A brass motor pinion at 9,500 rpm drives this gear, the first reduction in a small servo; it drives an acetal wheel in turn. Each step is 5:1, and 30,000 gears are needed a year.

Heights from the gear's underside:
- Pin of 1.5 mm, on a fixed boss 3.6 mm across whose top, at 0.4, carries the gear. The boss must centre the gear before the pin goes in.
- Motor pinion: 10 teeth, module 0.3, tip 3.84 mm, tooth 0.55 mm on the pitch circle, 9 mm away, heights -0.4 to 1.6.
- Driven wheel: 50 teeth, module 0.3, tip 15.36 mm, tooth 0.42 mm, on the same axis as the motor, heights 1.55 to 3.55.
- Another gear rests on top at 3.9.
- A fixed post, 6.2 mm across, stands 11 mm away on the far side.
- Assembly: the larger teeth slide in sideways through a gap 1.5 mm high.

Forces at stall: 2.3 N in, 10.5 N out. Greased; humidity varies. Pressure angle 20°.

The sideways entry fixes the wheel's face at 1.2 mm, which leaves 0.3 mm in the gap. That is enough for 2.3 N.

The small teeth work harder: 6 × 10.5 × 0.44 / (2 × 0.49²) = 58 MPa at stall. PA6-GF30 carries that well, and it runs against acetal rather than against its own kind. I mould both sets of teeth in one piece, 50 and 10 teeth.

Nylon swells, so the wheel's tips stop at 15.27 mm and its teeth are thin, which leaves the mesh room to close. The tips also pass the post by about 0.26 mm.

A 3.75 mm recess, 0.4 mm deep, drops over the boss and centres the gear until the pin is pressed through. Three dimples in the underside take the gate scars, so that none stands proud. The bore is finished to 1.53 mm by reaming.

The model, in build123d:

```python
"""First gear."""

import math
from collections import namedtuple
from build123d import *

DEEP_DRAFT = 0.6
LEAD_IN = 0.3
SMALL_LEAD_IN = 0.15
PLAY = 0.15
CLOSE = 0.03
Mesh = namedtuple("Mesh", "module teeth tips thickness backlash gaps")
PINION, WHEEL = 0, 1
MESH_1 = Mesh(0.3, (10, 50), (3.84, 15.27), 0.55, 0.3, (0.4, 0.4))
MESH_2 = Mesh(0.3, (10, 50), (3.7, 15.36), 0.48, 0.15, (0.3, 0.3))
PRESSURE_ANGLE = 20
THRUST_D = 3.6
GEAR_GAP = 0.35
FIRST_FACE = 1.2
SECOND_FACE = 2
SPIGOT_H = 0.4  # the deck's thrust boss enters the first gear, and centres it until its pin is in
GATES, DIMPLE_D, DIMPLE_H, DIMPLE_R = 3, 1.6, 0.4, 3.5  # the first gear's gate scars lie in dimples
FIRST_L = FIRST_FACE + SECOND_FACE + 2 * GEAR_GAP
PIN_D = 1.5
GEAR_BORE = PIN_D + CLOSE  # reamed


def up(z):
    return Plane.XY.offset(z)


def polar(r, degrees):
    return r * math.cos(math.radians(degrees)), r * math.sin(math.radians(degrees))


def lean(height, degrees=DEEP_DRAFT):
    return height * math.tan(math.radians(degrees))


def tip_radius(mesh, gear):
    return mesh.tips[gear] / 2


def teeth(plane, mesh, gear):
    """Involute teeth with round roots. A wheel has a tooth on +x, a pinion a gap."""
    module, count, gap = mesh.module, mesh.teeth[gear], mesh.gaps[gear]
    angle, step = math.radians(PRESSURE_ANGLE), 360 / count
    base, tip = module * count / 2 * math.cos(angle), tip_radius(mesh, gear)
    root = module * (sum(mesh.teeth) / 2 - gap) - tip_radius(mesh, 1 - gear)
    foot = max(base, root + gap * module)
    thickness = mesh.thickness if gear == PINION else module * (math.pi - mesh.backlash) - mesh.thickness

    def half(r):
        roll = math.acos(base / r)
        return math.degrees(thickness / (module * count) + math.tan(angle) - angle - math.tan(roll) + roll)

    flank = [foot, foot + 0.4 * (tip - foot), tip]
    with BuildSketch(plane) as sketch:
        with BuildLine():
            for k in range(count):
                middle = step * (k if gear == WHEEL else k + 0.5)
                rising = [polar(r, middle - half(r)) for r in flank]
                falling = [polar(r, middle + half(r)) for r in reversed(flank)]
                ThreePointArc(*rising)
                Line(rising[-1], falling[0])
                ThreePointArc(*falling)
                ThreePointArc(falling[-1], polar(root, middle + step / 2), polar(foot, middle + step - half(foot)))
        make_face()
    return sketch.sketch


def turned(points):
    """A solid of revolution about z from its (radius, z) profile."""
    with BuildPart() as solid:
        with BuildSketch(Plane.XZ):
            Polygon(*points, align=None)
        revolve(axis=Axis.Z)
    return solid.part


def socket(d, mouth, floor, lead_in=SMALL_LEAD_IN, angle=0):
    """The room of a round hole from z = mouth to z = floor, with its lead-in."""
    inward = math.copysign(lead_in, floor - mouth)
    return turned([(0, mouth), (d / 2 + lead_in, mouth), (d / 2, mouth + inward), (d / 2 - lean(abs(floor - mouth), angle), floor), (0, floor)])


def pin_bore(d, mouth, end, lead_in=LEAD_IN):
    """A gear's bore, cored or reamed to d, with its lead-in."""
    return socket(d, mouth, end, lead_in + (GEAR_BORE - d) / 2)


bore = GEAR_BORE

with BuildPart() as gear:
    extrude(teeth(up(0), MESH_1, WHEEL), FIRST_FACE)
    extrude(teeth(up(FIRST_FACE), MESH_2, PINION), FIRST_L - FIRST_FACE)
    add(socket(THRUST_D + PLAY, 0, SPIGOT_H), mode=Mode.SUBTRACT)
    with PolarLocations(DIMPLE_R, GATES):
        add(socket(DIMPLE_D, 0, DIMPLE_H), mode=Mode.SUBTRACT)
    add(pin_bore(bore, FIRST_L, SPIGOT_H, SMALL_LEAD_IN), mode=Mode.SUBTRACT)

result = gear.part
```
